This is the top of a robot cart, with an arm standing on it and a tray let into it. Datum: centre of its underside, x forward, mm.

- Outline 840 × 540, corners 30. The cabinet wall below, 1.5 thick, is flush with it and hangs from it by tabs with M3 screws at (±240, ±255.5).
- Arm's axis at x = 260. Its foot is clamped through the deck to a plate below: five M5 screws at 38°, 98°, 158°, 218° and 278°, and two 5 dowels at 68° and 248°, all on a 110 circle. A 28 plug passes the middle.
- Tray: 300 × 436 inside, centred at x = −185. M3 screws through its flanges at (−347 and −23, ±150) and (−275 and −95, ±230).
- Support bar: M3 screws at (−370, ±60) and (−370, ±140).
- M3 screws reach up to 4.5 into the deck. The top is wiped, so none may show.
- Under 10 kg. 100 a year.

Sixteen M3 screws have to hold from below without breaking through the top, and that sets the thickness. They reach up to 4.5 mm in, so the threads are 5.4 mm deep. The drill's point ends near 7 mm, and an 8 mm plate keeps 1 mm over it. In 6061-T6 the deck weighs 7 kg; steel would be 20 kg.

The arm's screws and dowels pass through clear holes of 5.5 and 9 mm. The deck is only clamped there, and the plate below locates the arm. A 30 mm hole lets the plug through.

Outline, tray opening and arm holes are laser cut. A rebate 2 mm wide and 2 mm deep is milled round the underside; the wall sits in it with 0.5 mm of play and cannot shift sideways. Edges are broken on both sides.

CAD program (CadQuery, mm):

```python
"""Deck."""

import cadquery as cq

LENGTH, WIDTH, CORNER, SHEET = 840, 540, 30, 1.5
DECK_T = 8
DECK_REBATE = 2
SLIP = 0.5
TRAY_X = -185
TRAY_L = 300
TRAY_W = 436
TAB_X = 240
TAB_HOLE = 13
INSIDE_Y = WIDTH / 2 - SHEET
BEARER_X = -370
ARM_X = 260
FOOT_TURN = -22
FOOT_PCD = 110
LEAD_D = 30
PITCH = {3: 0.5}
CLEAR = {5: 5.5, 8: 9}
SIGNS = (1, -1)


def four(x, y, center_x=0):
    return [(center_x + a * x, b * y) for a in SIGNS for b in SIGNS]


def rounded(length, width, corner, height):
    """A rounded rectangle standing on z = 0."""
    return (
        cq.Workplane("XY")
        .box(length, width, height, centered=(True, True, False))
        .edges("|Z")
        .fillet(corner)
    )


def tapped(screw, depth):
    """The cutter for a blind tapped hole going up from z = 0; it ends in the drill's point."""
    d = screw - PITCH[screw]
    drilled = depth + 1.6 * PITCH[screw]
    return (
        cq.Workplane("XZ")
        .polyline([
            (0, 0),
            (screw / 2, 0),
            (screw / 2, depth),
            (d / 2, depth),
            (d / 2, drilled),
            (0, drilled + 0.3 * d),
        ])
        .close()
        .revolve(360, (0, 0, 0), (0, 1, 0))
        .val()
    )


TAB_SCREWS = four(TAB_X, INSIDE_Y - TAB_HOLE)
BEARER_SCREWS = [(BEARER_X, y) for y in (60, -60, 140, -140)]
DECK_THREAD = 5.4
TRAY_SCREWS = four(TRAY_L / 2 + 12, 150, TRAY_X) + four(90, TRAY_W / 2 + 12, TRAY_X)


def make_deck():
    """Its underside is z = 0. The upper shell sits in its rebate, and no screw shows on top."""
    wall = SHEET + SLIP
    rebate = (
        cq.Workplane("XY")
        .rect(LENGTH, WIDTH)
        .extrude(DECK_REBATE)
        .cut(rounded(LENGTH - 2 * wall, WIDTH - 2 * wall, CORNER - wall, DECK_REBATE))
    )
    foot = cq.Workplane("XY", origin=(ARM_X, 0, 0)).transformed(rotate=(0, 0, FOOT_TURN))
    lead = foot.circle(LEAD_D / 2).extrude(DECK_T)
    foot_screws = foot.polarArray(FOOT_PCD / 2, 60, 240, 5).circle(CLEAR[5] / 2).extrude(DECK_T)
    foot_dowels = (
        foot.pushPoints([(0, FOOT_PCD / 2), (0, -FOOT_PCD / 2)])
        .circle(CLEAR[8] / 2)
        .extrude(DECK_T)
    )
    thread = tapped(3, DECK_THREAD)
    threads = (
        cq.Workplane("XY")
        .pushPoints(TAB_SCREWS + TRAY_SCREWS + BEARER_SCREWS)
        .eachpoint(lambda place: thread.moved(place))
    )
    return (
        rounded(LENGTH, WIDTH, CORNER, DECK_T)
        .cut(rounded(TRAY_L, TRAY_W, 1, DECK_T).translate((TRAY_X, 0, 0)))
        .cut(lead)
        .cut(rebate)
        .cut(foot_screws)
        .cut(foot_dowels)
        .cut(threads)
    )


result = make_deck()
```
